Please design the orbiting rotor of a hydraulic motor. It rolls inside seven rollers, 14.48 mm in diameter, on a 59 mm circle. Its centre circles the axis at 2.88 mm, and it turns back once in six orbits. Each roller has 0.01 mm of play outward in its pocket; the whole set should have about 0.04 mm across it.

Flat plates 44.7 mm apart close the ends, and the end play should be 0.04 mm. Each plate has a 29 mm centre hole that your part must always keep sealed from the chambers.

Two drives enter its bore from opposite ends. Both have 12 crowned teeth, module 2, 25°, 28.4 mm over the tips, and lean by 2.1° and 6°. One of them times the valve, so teeth and outline need a fixed relation.

Oil pushes the rotor against the rollers with 40 kN continuously and 60 kN in peaks. 3,000 a year.

Six orbits a turn among seven rollers call for six lobes. The outline is the path of the roller centres seen from the star, drawn in by 7.25 mm: the roller's radius plus 0.01 mm. Lobes reach 25.1 mm from the centre and roots 19.4 mm. At the worst point of the orbit a root still covers the plates 2 mm beyond their holes.

The spline runs right through, so one broached bore serves both drives. Its spaces line up with the roots, where 4.8 mm of steel remains.

A lobe tip has a radius of about 7.2 mm. If one tip took all 40 kN it would press on its roller with about 3,000 MPa, and 3,700 in peaks. That rules out soft steel. I use 20MnCr5 with a 1 mm case at 60 HRC over a tough core.

The lobes are milled in index with the spline and finished after hardening; the ends are ground to 44.66 mm.

CAD program (OpenSCAD, mm):

```openscad
// Star.

$fn = 96;

GEAR_W = 44.7;
ROLLERS = 7;
POCKET_D = 14.5;
ROLLER_PCD = 59;
ECCENTRIC = 2.88;
ROLLER_D = POCKET_D - 0.02;
TIP_PLAY = 0.01;  // with each roller's 0.01 outward, 0.04 of play across the set
END_PLAY = 0.04;  // endwise, between the plates
TEETH = 12;
MODULE = 2;
PRESSURE_ANGLE = 25;
SPACE_T = 4.84;
MAJOR_D = 29.1;
MINOR_D = 24.5;
eps = 0.01;

function polar(r, angle) = r * [cos(angle), sin(angle)];

// Half the angle of an involute tooth at diameter d.
function flank(thickness, d) =
    let (
        pitch_d = TEETH * MODULE,
        rolled = acos(pitch_d * cos(PRESSURE_ANGLE) / d)
    )
    (thickness / pitch_d + tan(PRESSURE_ANGLE) - tan(rolled)) * 180 / PI
        - PRESSURE_ANGLE + rolled;

// The outline of one tooth.
module tooth(thickness, inner_d, outer_d) {
    steps = 8;
    ds = [for (i = [0:steps]) inner_d + (outer_d - inner_d) * i / steps];
    tip = flank(thickness, outer_d);
    polygon([
        for (i = [0:steps]) polar(ds[i] / 2, -flank(thickness, ds[i])),
        for (i = [-3:3]) polar(outer_d / 2, tip * i / 4),
        for (i = [steps:-1:0]) polar(ds[i] / 2, flank(thickness, ds[i]))
    ]);
}

module inner_spline() {
    circle(d = MINOR_D);
    for (i = [0:TEETH - 1])
        rotate(i * 360 / TEETH)
            tooth(SPACE_T, MINOR_D - 0.2, MAJOR_D);
}

// The star's flank: an epitrochoid drawn in by the rollers' radius. Angle 0 is a root.
function star_point(angle) =
    let (
        p = polar(ROLLER_PCD / 2, angle),
        e = polar(ECCENTRIC, ROLLERS * angle),
        n = p - ROLLERS * e,
        q = p - e - (ROLLER_D / 2 + TIP_PLAY) * n / norm(n)
    )
    [-q[1], q[0]];

difference() {
    linear_extrude(GEAR_W - END_PLAY)
        polygon([for (a = [0:0.5:359.5]) star_point(a)]);
    translate([0, 0, -eps])
        linear_extrude(GEAR_W - END_PLAY + 2 * eps)
            inner_spline();
}
```
